Please design the contact that a warehouse carrier offers to its charging dock. Each vehicle has a plus and a minus, so 600 a year.

The dock's contact is 20 mm long and 6 mm high, sprung, and carries 15 A at 29 V. The vehicle may stop up to 40 mm before or past the mark. Its body sinks by up to 6 mm under load, while the dock's contact stays at the unladen height.

The part lies in a 3 mm deep recess in an insulating plate, and the sprung contact mustn't rub on that plate. The centre lines of plus and minus are 39 mm apart. M4 screws hold it from the front, 60 mm to either side of its middle. One of them also clamps the cable's connection against its back. Wear from daily docking is expected.

Forty millimetres of error either way and a 20 mm contact need 100 mm of clear face. With screws 120 mm apart and 9 mm countersinks, 111 mm is clear. I make the strip 150 mm long, so that there is metal beyond the screws.

In height, 6 mm of sinking plus half the contact comes to 9 mm. A 20 mm wide strip offers 10 mm. It also leaves 19 mm between plus and minus.

Bare copper conducts well on both faces, and the current is no burden: 15 A on 80 mm² is 0.2 A/mm². Thickness follows from the recess instead. At 4 mm the face stands 1 mm proud, which keeps the contact off the plate and allows for wear.

It is laser-cut from sheet, countersunk so the heads don't catch the contact, and tumbled to take off the sharp edges. The corners have a 4 mm radius.

The part in CadQuery (millimetres):

```python
"""Charging strip."""

import cadquery as cq

CLEAR = {3: 3.4, 4: 4.5, 5: 5.5, 6: 6.6, 8: 9}  # clearance holes to ISO 273
SINK = {3: 6.8, 4: 9, 5: 11.2, 6: 13.5, 8: 18}  # countersinks for ISO 10642
STRIP_L = 150
STRIP_W = 20
STRIP_T = 4
STRIP_R = 4
STRIP_HOLE_U = 60

strip = (
    cq.Workplane("XY")
    .rect(STRIP_L, STRIP_W)
    .extrude(-STRIP_T)
    .edges("|Z")
    .fillet(STRIP_R)
    .faces(">Z")
    .workplane(origin=(0, 0, 0))
    .pushPoints([(-STRIP_HOLE_U, 0), (STRIP_HOLE_U, 0)])
    .cskHole(CLEAR[4], SINK[4], 90)
)

result = strip
```
